- Cuts the grass under a robotic mower, in a swath at least 220 mm wide.
- Datum: the hub's flat underside, on the vertical motor axis.
- Hub: flange 44 mm across, spigot 18 mm across and 1.4 high, four M5 threads on a 32 mm circle, a quarter turn apart. The screw heads are 9.5 mm across.
- The nearest fixed guards stand 131.5 mm from the axis. Keep at least 5 mm away.
- 4,000 rpm. The motor can be run either way round.
- Wet grass, sand, twigs and now and then a stone. It must bend rather than break.
- 4,000 a year, plus spares, changed in a depot.

The guards allow a radius of 126.5 mm. The arm corners lie at 124.7, for a swath of 249 mm, and the tips run at 52 m/s.

A flat star with four arms needs no forming, so it is laser-cut from 1.52 mm sheet, and a new outline needs no tool. Stainless 420 can be hardened to hold an edge, and it is tempered tough so that a stone bends it.

Each arm tapers from 68 mm at the root to 26 at the tip, with R 12 between the arms so that no sharp corner starts a crack. Spinning pulls on the root with about 630 N, only 6 MPa.

Both sides of every arm are ground over 72 mm, at 25° and down to a land of 0.2 mm. With the motor reversed, the other four edges cut. They lie at the lower face, so that face sets the height of the cut.

The centre hole is 18.2 mm for the spigot. The screw holes are 5.5 mm and lie on the arms.

The model, in FreeCAD:

```python
"""Star blade. z = 0 is its lower face, 1.52 below the datum; its upper face lies against the hub."""

import math
import FreeCAD as App
import Part
from FreeCAD import Vector

BLADE_R = 125
BLADE_T = 1.52
BLADE_ROOT, BLADE_TIP, BLADE_EDGE_L, BLADE_ROOT_R = (34, 34), (124, 13), 72, 12  # ends of an arm's edge, its sharp length, the round between two arms
BLADE_BEVEL, BLADE_LAND = 25, 0.2
BLADE_PCD = 32
BLADE_HOLE_D = 5.5
SPIGOT_D = 18


def tan(degrees):
    return math.tan(math.radians(degrees))


def polar(r, degrees, about=(0, 0)):
    return about[0] + r * math.cos(math.radians(degrees)), about[1] + r * math.sin(math.radians(degrees))


def bearing_to(a, b):
    return math.degrees(math.atan2(b[1] - a[1], b[0] - a[0]))


def polygon(points):
    return Part.Face(Part.makePolygon(points + points[:1]))


def quarter_turns(points):
    return [Vector(*polar(math.hypot(*p), bearing_to((0, 0), p) + 90 * k), 0) for k in range(4) for p in points]


def blade_blank():
    (root_x, root_y), (tip_x, tip_y) = BLADE_ROOT, BLADE_TIP
    star = polygon(quarter_turns([(root_x, -root_y), (tip_x, -tip_y), BLADE_TIP]))
    blank = star.extrude(Vector(0, 0, BLADE_T))
    roots = [e for e in blank.Edges if math.hypot(e.CenterOfMass.x, e.CenterOfMass.y) < BLADE_R / 2]
    blank = blank.makeFillet(BLADE_ROOT_R, roots)
    holes = [Part.makeCylinder(SPIGOT_D / 2 + 0.1, BLADE_T + 2, Vector(0, 0, -1))]
    for k in range(4):
        x, y = polar(BLADE_PCD / 2, 90 * k)
        holes.append(Part.makeCylinder(BLADE_HOLE_D / 2, BLADE_T + 2, Vector(x, y, -1)))
    return blank.cut(holes)


def blade_edges(sharp=BLADE_EDGE_L):
    """Each cutting edge, with the steel on its left, run on past the arm's tip."""
    way = bearing_to(BLADE_ROOT, BLADE_TIP)
    (ax, ay), (bx, by) = polar(-sharp, way, BLADE_TIP), polar(4, way, BLADE_TIP)
    points = quarter_turns([(ax, -ay), (bx, -by), (bx, by), (ax, ay)])
    return list(zip(points[::2], points[1::2]))


wide = (BLADE_T - BLADE_LAND) / tan(BLADE_BEVEL)
blade = blade_blank()
for a, b in blade_edges():
    way = b - a
    left = Vector(0, 0, 1).cross(way)
    left.normalize()
    wedge = [(-5, BLADE_LAND - 5 * tan(BLADE_BEVEL)), (wide, BLADE_T), (-5, BLADE_T)]
    blade = blade.cut(polygon([a + left * x + Vector(0, 0, z) for x, z in wedge]).extrude(way))

result = blade
Part.show(result)
```
